In a small toy drone, a push from below travels up a steel rod and presses the power switch. This piece sits on the rod's upper end and does the pressing.
- Rod: 1.5 mm in diameter, with small end chamfers.
- At rest, the rod's end is 3.85 mm below the switch's button. The switch must not be touched then.
- Each push lifts the rod by 1.25 mm.
- Button: 1.6 mm in diameter, 0.25 mm of travel, 1.2 N. The rod's surplus travel must not crush it.
- The rod's end moves in a guide with a bore of 3.7 mm.
- It has to stay on the rod by itself through years of pushes.
- 100,000 a year.

The rod rises a full millimetre more than the button can travel, so the tip itself has to give. That calls for rubber. I take silicone, which keeps its spring over years, pressed in a closed mould that parts at the socket's mouth.

The solid tip is 3.5 mm long and leaves 0.35 mm of air under the button at rest. Of the 1.25 mm stroke, 0.35 closes that gap and 0.25 works the switch, so 0.65 mm is left to squeeze the tip. Over 3.5 mm that is 19 %. A shorter tip would strain more and press harder on the switch; the force that remains has to be measured.

The outside is 3 mm in diameter, which leaves 0.35 mm all round in the guide for the squeezed tip to bulge. The socket is 3 mm deep with a 1.4 mm bore, so it stretches over the 1.5 mm rod and grips it without glue.

The model, in OpenSCAD:

```openscad
// Rod cap.

$fn = 96;

INNER_R = 0.5;
GRIP = 0.1;  // the socket's bore is this much smaller than the rod, and stretches over it
ROD_D = 1.5;
CAP_D = 3;
CAP_SOLID = 3.5;
CAP_SOCKET = 3;
eps = 0.01;

module cap_profile() {
    polygon(concat(
        [[0, -CAP_SOCKET], [CAP_D / 2, -CAP_SOCKET]],
        [for (i = [0 : $fn / 4])
            let (a = i * 360 / $fn)
            [CAP_D / 2 - INNER_R + INNER_R * cos(a),
             CAP_SOLID - INNER_R + INNER_R * sin(a)]],
        [[0, CAP_SOLID]]
    ));
}

module cap() {
    difference() {
        rotate_extrude() cap_profile();
        translate([0, 0, -CAP_SOCKET - eps])
            cylinder(d = ROD_D - GRIP, h = CAP_SOCKET + eps);
    }
}

cap();
```
